- Lower half of a toy robot's battery box. It holds six AA cells side by side, 14.5 × 50.5 mm at most, on a 15 mm pitch.
- Datum: the middle of the seam with the lid, which is also the cells' mid-height.
- It sits on a flat metal deck, 12 mm below the seam.
- Four M4 screws, 64 × 96 mm apart, clamp lid, tray and deck with about 375 N each. The lid has recesses there, 6.6 mm across and 1 deep.
- Contacts: plated strips 0.4 thick and 15 high, backs 29 mm from the middle; five are 25 mm wide, two 10. Tabs 3.4 mm wide stick out below each cell's end. Springs push with some 5 N a cell.
- A two-core lead leaves through the rear wall, 8.2 mm off the middle; its neck is 3.8 mm across.
- Parents change the cells, so nothing may fall out. 20,000 a year.

Contacts, cells and screws all need places in one shell, so it is moulded, in tough ABS with 1.6 mm walls.

The contacts stand on ledges 7.5 mm below the seam, in guides that hold both edges right up to it. Their tabs pass through slots and are bent over beneath, so no contact comes out with a cell. Pockets under the ledges keep the tabs off the metal deck, which would short them. Small ribs behind each contact carry the springs' 5 N to the wall.

Two rows of saddles hold the cells about 3 mm above the floor. One core of the lead runs in that space, so the cells lift straight out.

The screws pass through 8 mm posts. Each has a 6.4 mm spigot, 1 mm high, that bottoms in the lid's recess: it centres the halves and makes a solid column under the clamp force. Ribs outside stiffen the long walls. Most inside corners are rounded by 0.6 or 0.8 mm against cracks.

The cells lie alternately, and one put in backwards still makes contact, is charged by the other five and may leak or burst. So the floor between the saddles shows a + and a − for each cell, 5 mm across and raised 0.3 mm, with the − toward that cell's spring.

CAD program (CadQuery, mm):

```python
"""Battery tray."""

from math import radians, tan
import cadquery as cq

GRID = 8  # toy-brick pitch
DRAFT = 1
RIB_DRAFT = 0.6
INSIDE_R, ROOT_R = 0.8, 0.6  # where walls meet, and at the roots of ribs
M4_CLEAR = 4.4
STACK_SCREWS = (8 * GRID, 12 * GRID)
BOX_W, BOX_L, BOX_WALL, POST_D = 62, 104, 1.6, 8
TRAY_H = 12
BOX_RIBS, BOX_RIB_T, BOX_RIB_X, BOX_RIB_R = 4, 1.4, 35.5, 4
CELLS = 6
CELL_PITCH = 15
CELL_ROOM = 14.8
CONTACT_T, CONTACT_W, CONTACT_H, CONTACT_X = 0.4, 10, 15, 29
CONTACT_PLAY = 0.15
TAB_W = 3.4
TAB_SLOT = 1
LEDGE_X, LEDGE_T, GUIDE_T = 24, 1.3, 1.1
SPRING_D = 5
LEAD_X = -8.2
RELIEF_NECK_D = 3.8
SADDLE_SPAN = 28
SPIGOT_D = 6.4
SPIGOT_H = 1
MARK_W, MARK_LINE, MARK_H, MARK_X = 5, 1, 0.3, 8  # polarity marks


def row(count, pitch=GRID):
    return [(i - (count - 1) / 2) * pitch for i in range(count)]


def posts(points, d, z0, z1, angle):
    """Round bosses or holes, d across at z0 and narrowing toward z1."""
    height = abs(z1 - z0)
    post = cq.Solid.makeCone(d / 2, d / 2 - height * tan(radians(angle)), height)
    turn = (0 if z1 > z0 else 180, 0, 0)
    return cq.Workplane(obj=cq.Compound.makeCompound([post.moved(cq.Location((x, y, z0), turn)) for x, y in points]))


def tapered(points, width, length, z0, z1, angle=DRAFT):
    """Rectangles centred on the points and drawn out from z0, narrowing toward z1."""
    return cq.Workplane("XY", origin=(0, 0, z0)).pushPoints(points).rect(width, length).extrude(z1 - z0, taper=angle)


def round_inside(body, radius, where):
    """Fillets the sharp inside corners of the body whose middle is at such a place."""
    piece, corners = body.solids().val(), []
    for edge in piece.Edges():
        middle = edge.positionAt(0.5)
        if where(middle):
            n = [face.normalAt(middle) for face in edge.ancestors(piece, "Face").Faces()]
            if n[0].getAngle(n[-1]) > radians(40) and piece.isInside(middle + (n[0] - n[-1]) * 0.02):
                corners.append(edge)
    return body.newObject(corners).fillet(radius)


STACK_HOLES = [(x, y) for x in row(2, STACK_SCREWS[0]) for y in row(2, STACK_SCREWS[1])]
CELL_Y = row(CELLS, CELL_PITCH)


def box_half(height, lead_x, ledge_x, ledge_z):
    """One shell of the battery box: the seam lies at z = 0, and the shell below it."""
    floor, bay = BOX_WALL - height, CELLS * CELL_PITCH / 2
    ribs = (
        tapered([(0, y) for y in row(BOX_RIBS, 2 * GRID)], 2 * BOX_RIB_X, BOX_RIB_T, 0, 1 - height, RIB_DRAFT)
        .faces("<Z")
        .edges("<X or >X")
        .fillet(BOX_RIB_R)
    )
    cells = (
        cq.Workplane("YZ", origin=(-BOX_W / 2, 0, 0))
        .pushPoints([(y, 0) for y in CELL_Y])
        .circle(CELL_ROOM / 2)
        .extrude(BOX_W)
    )
    saddles = tapered([(x, 0) for x in row(2, SADDLE_SPAN)], 1.2, 2 * bay + 1, floor, -4, RIB_DRAFT).cut(cells)
    ledge_end = BOX_W / 2 - 0.8
    ledges = tapered(
        [(x, 0) for x in row(2, ledge_x + ledge_end)], ledge_end - ledge_x, 2 * bay + 3, floor, ledge_z
    )
    room = (
        tapered([(0, 0)], BOX_W - 2 * BOX_WALL, BOX_L - 2 * BOX_WALL, 0, floor)
        .faces("<Z")
        .edges()
        .fillet(0.8)
        .cut(posts(STACK_HOLES, POST_D + 0.2, floor, 0, DRAFT))
    )
    shell = (
        tapered([(0, 0)], BOX_W, BOX_L, 0, -height)
        .union(posts(STACK_HOLES, POST_D, 0, -height, RIB_DRAFT))
        .union(tapered([(0, 0)], 2 * BOX_RIB_X - 1, STACK_SCREWS[1], 0, -BOX_RIB_T))
        .union(ribs)
    )
    shell = round_inside(shell, ROOT_R, lambda p: abs(p.y) < bay and 2 - height < p.z < 0.1 - BOX_RIB_T)  # ribs, flange and posts to the wall
    shell = shell.cut(room).union(ledges).union(saddles)
    shell = round_inside(shell, INSIDE_R, lambda p: p.z < floor + 0.1 and abs(abs(p.x) - ledge_x) < 0.1)  # ledges to the floor
    shell = round_inside(shell, ROOT_R, lambda p: p.z < floor + 0.1 and abs(abs(p.x) - SADDLE_SPAN / 2) < 1)  # saddles to the floor
    lead = (
        cq.Workplane("XZ", origin=(lead_x, BOX_L / 2 + 1.5 * BOX_WALL, 0))
        .circle(RELIEF_NECK_D / 2)
        .extrude(3 * BOX_WALL)
    )
    return shell.cut(lead)


BRIDGES = [(1 if k % 2 == 0 else -1, (CELL_Y[k] + CELL_Y[k + 1]) / 2, CELL_PITCH + CONTACT_W) for k in range(CELLS - 1)]
POLES = [(-1, CELL_Y[0], CONTACT_W), (-1, CELL_Y[-1], CONTACT_W)]

face = CONTACT_X - CONTACT_T - CONTACT_PLAY


def on_ledge(p):
    return LEDGE_X < abs(p.x) < BOX_W / 2 - 1 and abs(p.y) < CELL_Y[-1] + CONTACT_W / 2 + 1.5 and p.z > -CONTACT_H / 2 - 0.1


def in_slot(p):
    return any(side * p.x > face - 0.1 and abs(p.y - y) < (w + GUIDE_T) / 2 for side, y, w in BRIDGES + POLES)


# The guides hold both edges of each contact up to the seam: a web from the wall, and a lip before the contact
contact_edges = [(side, way, y + way * (w / 2 + CONTACT_PLAY)) for side, y, w in BRIDGES + POLES for way in (1, -1)]
web_start, web_end = face - GUIDE_T / 2, BOX_W / 2 - 1
webs = tapered(
    [(side * (web_start + web_end) / 2, y + way * GUIDE_T / 2) for side, way, y in contact_edges],
    web_end - web_start, GUIDE_T, -CONTACT_H / 2, 0, RIB_DRAFT,
)
lips = tapered(
    [(side * (face - GUIDE_T / 2), y + way * (GUIDE_T - 1.4) / 2) for side, way, y in contact_edges],
    GUIDE_T, GUIDE_T + 1.4, -CONTACT_H / 2, 0, RIB_DRAFT,
)
# Ribs behind each pad take the spring's force to the wall
spring_ribs = tapered(
    [(x, y + step) for x in row(2, 2 * CONTACT_X + 1) for y in CELL_Y for step in row(2, SPRING_D)],
    1, 1, -CONTACT_H / 2, 0, RIB_DRAFT,
)
guides = webs.union(lips).union(spring_ribs)

tray = box_half(TRAY_H, LEAD_X, LEDGE_X, -CONTACT_H / 2).union(guides)
# The guides' roots are round, but for the slots in which the contacts' square edges stand
tray = round_inside(tray, ROOT_R, lambda p: on_ledge(p) and not in_slot(p))

# One pocket under each contact keeps its tabs clear of the deck
pocket_x0, pocket_x1 = LEDGE_X + LEDGE_T, CONTACT_X + 0.3
for side, y, w in BRIDGES + POLES:
    pocket = (
        cq.Workplane("XY", origin=(side * (pocket_x0 + pocket_x1) / 2, y, -TRAY_H))
        .rect(pocket_x1 - pocket_x0 - 2 * INSIDE_R, w + 2 - 2 * INSIDE_R)
        .offset2D(INSIDE_R)
        .extrude(TRAY_H - CONTACT_H / 2 - LEDGE_T, taper=DRAFT)
        .faces(">Z")
        .edges()
        .fillet(ROOT_R)
    )
    tray = tray.cut(pocket)

# Where the contacts' tabs pass through the tray's ledges, one under each cell's end
tab_slots = (
    cq.Workplane("XY", origin=(0, 0, -CONTACT_H / 2))
    .pushPoints([(x, y) for x in row(2, 2 * CONTACT_X - TAB_SLOT) for y in CELL_Y])
    .rect(TAB_SLOT, TAB_W + 0.4)
    .extrude(-(LEDGE_T + ROOT_R))
)
tray = (
    tray.cut(tab_slots)
    .union(posts(STACK_HOLES, SPIGOT_D, 0, SPIGOT_H, 5))
    .cut(posts(STACK_HOLES, M4_CLEAR + 0.2, SPIGOT_H, -TRAY_H, RIB_DRAFT))
)

# Each cell's minus lies toward its spring, which stands at -x for the first cell and changes sides from cell to cell
deck = BOX_WALL - TRAY_H
dashes = tapered([(x, y) for x in row(2, 2 * MARK_X) for y in CELL_Y], MARK_W, MARK_LINE, deck, deck + MARK_H)
crossings = tapered(
    [((-1) ** k * MARK_X, y) for k, y in enumerate(CELL_Y)], MARK_LINE, MARK_W, deck, deck + MARK_H
)  # crosses the other dash to a plus
tray = tray.union(dashes).union(crossings)

result = tray
```
